The left shoulder's spindle should also turn the robot's head. This part links them.

Datum: the shoulder's axis where it crosses the robot's mid-plane; the neck's upright axis passes through the same point. The spindle comes in from the left, 4.4 mm across with one flat 1.75 mm from its centre. It ends 20.8 mm from mid-plane, with a pilot for a 1.7 mm screw in its end. The frame's bearing boss ends at 27.5 mm. The spindle swings 28 degrees to each side; at the middle of the swing its flat faces straight up.

The neck carries a fork that points left, with a slot 4.7 mm wide. It reaches 11.5 mm from the neck's axis and lies 10.3 to 13.3 mm below the datum. The neck must turn at least 30 degrees to each side, and gives way at about 20 N mm. The neck's bearing fills 4.1 mm round its axis. 20,000 a year, indoors.

The fork tilts against the lever as both swing, so the lever ends in a ball, 4.2 mm across in the 4.7 mm slot. It sits 12.5 mm below the shoulder's axis and 7.5 mm from mid-plane. At the end of the swing it has moved 12.5 x sin 28° = 5.9 mm, which turns the neck by atan(5.9 / 7.5) = 38 degrees. The ball's centre stays 11.0 to 12.5 mm down, always within the fork's height.

The load is small: 20 / 7.5 = 2.7 N at the ball. A 2.4 mm web of moulded ABS is enough, and it clears the neck's bearing by 2.2 mm.

A long hub reaches out to 27.3 mm, just short of the frame's boss. Its flatted socket grips the spindle over 6.5 mm, 0.05 mm tight against play. The 1.7 mm screw goes in from the inner end through a 5 mm well and holds the lever on.

The web also runs 15 mm upward to a round head with a 3.1 mm hole.

The part in build123d (millimetres):

```python
"""Neck lever. The origin is on the shoulder's axis, 7.5 mm left of the datum; z points left, and y up at the middle of the swing."""

import math
from build123d import *

DRAFT = 1
FINE_DRAFT = 0.6
WALL = 1.6
PRESS = 0.05
PLAY = 0.2
LEAD_IN = 0.3
HOBBY_HOLE = 3.1  # hobby standard: 3.1 mm holes on a 5 mm grid
END_CLEAR = 1.9
LEVER_Y, LEVER_DROP = 7.5, 12.5  # place and radius of the ball that swings the neck
DECK_W = 69
FRAME_Y = DECK_W / 2
SHOULDER_BOSS_L = 7
BALL_D = 4.2
ROOT_D = 4.5
ROOT_FLAT = 1.8
ROOT_GRIP = 6.5
LEVER_HUB, LEVER_T, LEVER_NECK, LEVER_WELL = 7.4, 2.4, 2.6, 5
LEVER_RISE, LEVER_BOSS, LEVER_BOSS_L = 15, 5.6, 6.5


def level(z):
    return Plane.XY.offset(z)


def polar(radius, angle):
    return radius * math.cos(math.radians(angle)), radius * math.sin(math.radians(angle))


def outline(*corners):
    """A flat face through corners (x, y) or (x, y, radius)."""
    clockwise = sum(a[0] * b[1] - a[1] * b[0] for a, b in zip(corners, corners[1:] + corners[:1])) < 0
    face = Face(Wire.make_polygon([c[:2] for c in (corners[::-1] if clockwise else corners)]))
    for x, y, *radius in corners:
        if radius:
            face = face.fillet_2d(radius[0], [face.vertices().sort_by_distance((x, y, 0))[0]])
    return face


def both_sides(*corners):
    return [*corners, *[(-x, *rest) for x, *rest in reversed(corners)]]


def drafted(plan, up=0, down=0, draft=DRAFT, mode=Mode.ADD):
    """Extrudes a sketch to one or both sides of its plane, narrowing away from it."""
    solids = []
    for face in plan.sketch.faces():
        for height in filter(None, (up, -down)):
            prism = Solid.extrude(face, (0, 0, height))
            sides = prism.faces().sort_by(Axis.Z)[1:-1]
            solids.append(prism.draft(sides, Plane(face.center(), z_dir=(0, 0, height)), draft))
    add(solids, mode=mode)


def bosses(places, d, root, tip, draft=DRAFT, mode=Mode.ADD):
    """Round bosses or cored holes along z that narrow from root to tip."""
    length = abs(tip - root)
    axes = [Plane((x, y, root), z_dir=(0, 0, tip - root)) for x, y in places]
    add([Solid.make_cone(d / 2, d / 2 - length * math.tan(math.radians(draft)), length, axis) for axis in axes], mode=mode)


def turned(profile, starts, way):
    return [Plane(start, z_dir=way) * Solid.revolve(Plane.XZ * outline(*profile), 360, Axis.Z) for start in starts]


def bore_profile(d, depth, draft=0):
    return [(0, 0), (d / 2 + LEAD_IN, 0), (d / 2, LEAD_IN), (d / 2 - (depth - LEAD_IN) * math.tan(math.radians(draft)), depth), (0, depth)]


def bores(mouths, way, d, depth, draft=0):
    """Holes with a lead-in at the mouth."""
    add(turned(bore_profile(d, depth, draft), mouths, way), mode=Mode.SUBTRACT)


def waisted(places, d, low, waist, high):
    """Long holes along z, made by two drafted pins that meet at the waist."""
    for end in (low, high):
        length = abs(end - waist)
        wide = d + 2 * (length - LEAD_IN) * math.tan(math.radians(FINE_DRAFT))
        bores([(*p, end) for p in places], (0, 0, waist - end), wide, length, FINE_DRAFT)


def holes(places, d, low, high):
    add([Solid.make_cylinder(d / 2, high - low, Plane((x, y, low))) for x, y in places], mode=Mode.SUBTRACT)


def keyed(d, angle=0):
    """Section of a spindle with one flat, which faces +y turned by angle."""
    with BuildSketch() as section:
        Circle(d / 2)
        with Locations(polar(ROOT_FLAT + (d - ROOT_D) / 2 + d / 2, 90 + angle)):
            Rectangle(d, d, rotation=angle, mode=Mode.SUBTRACT)
    return section.sketch


def socket(section, mouth, depth):
    """A straight seat of that section, from z = mouth on by depth, with a lead-in."""
    extrude(level(mouth) * section, depth, mode=Mode.SUBTRACT)
    rim = section.wire()
    wide = rim.scale(1 + 2 * LEAD_IN / section.bounding_box().size.X, about=(0, 0, 0))
    add(Solid.make_loft([level(mouth) * wide, level(mouth + math.copysign(LEAD_IN, depth)) * rim], ruled=True), mode=Mode.SUBTRACT)


CENTRE = [(0, 0)]
COLLAR_Y = FRAME_Y - SHOULDER_BOSS_L - PLAY

mouth = COLLAR_Y - LEVER_Y
with BuildPart() as lever:
    with BuildSketch() as web:
        add(outline(*both_sides((LEVER_NECK / 2, -LEVER_DROP), (LEVER_NECK / 2, BALL_D / 2 - LEVER_DROP), (LEVER_HUB / 2 - 0.5, 0), (LEVER_BOSS / 2 - 0.8, LEVER_RISE))))
    drafted(web, LEVER_T / 2, LEVER_T / 2)
    for place, d, length in (((0, 0), LEVER_HUB + 0.3, mouth), ((0, LEVER_RISE), LEVER_BOSS, LEVER_BOSS_L)):
        bosses([place], d, 0, length, FINE_DRAFT)
        bosses([place], d, 0, -LEVER_T / 2)
    with Locations((0, -LEVER_DROP)):  # it runs in the neck's fork
        Sphere(BALL_D / 2, rotation=(0, 0, 90))
    waisted([(0, LEVER_RISE)], HOBBY_HOLE, -LEVER_T / 2, 0, LEVER_BOSS_L)
    socket(keyed(ROOT_D - 0.1 - PRESS), mouth, -ROOT_GRIP)
    bosses(CENTRE, LEVER_WELL, -LEVER_T / 2, mouth - ROOT_GRIP - WALL, FINE_DRAFT, Mode.SUBTRACT)
    holes(CENTRE, END_CLEAR, 0, mouth)

result = lever.part
```
